Drone motors of up to 90 mm stand on this part at the end of each arm. Under it is a level metal hub, 2 mm thick, 37 mm wide and reaching 26 mm past the motor's axis, which takes the thrust of up to 120 N through the motor's inner screws. All positions count from that axis, angles from the arm. The motors use four M4 on a 32 mm circle at 45 degrees, or four M3 on a 30 mm circle square to the arm. Some add six M3 on a 60 mm circle, at 45, 90 and 135 degrees on both sides. The shaft end needs 22 mm. A thin fairing surrounds the part with an inside diameter of 105.2 mm. Wires come up from the arm's side, more than 27 mm from the axis, and cooling air must pass. Expect rain, and 1,200 pieces a year.

The hub takes the thrust, so this plate only spreads the motor's base, carries the outer screws and steadies the fairing. Phenolic laminate, 2 mm thick, is light, stands rain and can be routed from sheet complete with its holes.

It is a 104.8 mm disc, which leaves 0.2 mm for adhesive inside the fairing. Two round notches of 40 mm, centred 46.5 mm out on the arm's line, bring the wires up on one side and let air through on both. They start 26.5 mm from the axis and stay clear of every screw.

The screw holes are 4.2 and 3.2 mm, round a 22 mm centre. Two countersunk holes, 21.5 mm out on the arm's line, take flush rivets into the hub, so the motor's base still lies flat. The outer six screws find only this plate, so they may help the inner four but not replace them.

CAD program (CadQuery, mm):

```python
"""Motor plate. Lies bonded on the mount's hub, which sets it level."""

import math

import cadquery as cq

HINGE_SINK = 4.6
SUNK_RIVET = 2.5
RIVET_PLAY = 0.1
PLATE_T = 2
PLATE_D = 104.8  # trapped in the fairing, whose two halves close round it
PLATE_RIVET_X = 21.5  # two flush rivets hold it to the mount
PLATE_CENTRE_D = 22
PLATE_NOTCH_D, PLATE_NOTCH_AT = 40, 46.5  # for the motor's leads and its cooling air
MOTOR_HOLES = [(4.2, 32, (45, 135, 225, 315)), (3.2, 30, (0, 90, 180, 270)), (3.2, 60, (45, 90, 135, 225, 270, 315))]  # hole, circle, angles from the arm: M4 and M3 motor patterns
PLATE_RIVETS = [(x, 0) for x in (-PLATE_RIVET_X, PLATE_RIVET_X)]


def motor_holes(patterns):
    return [
        (d, [(circle / 2 * math.cos(math.radians(angle)), circle / 2 * math.sin(math.radians(angle))) for angle in angles])
        for d, circle, angles in patterns
    ]


plate = (
    cq.Workplane("XY")
    .circle(PLATE_D / 2)
    .extrude(PLATE_T)
    .faces(">Z")
    .workplane(origin=(0, 0, 0))
    .pushPoints([(-PLATE_NOTCH_AT, 0), (PLATE_NOTCH_AT, 0)])
    .hole(PLATE_NOTCH_D)
)
for d, places in [(PLATE_CENTRE_D, [(0, 0)]), *motor_holes(MOTOR_HOLES)]:
    plate = plate.faces(">Z").workplane(origin=(0, 0, 0)).pushPoints(places).hole(d)
plate = (
    plate.faces(">Z")
    .workplane(origin=(0, 0, 0))
    .pushPoints(PLATE_RIVETS)
    .cskHole(SUNK_RIVET + RIVET_PLAY, HINGE_SINK, 90)
)

result = plate
```
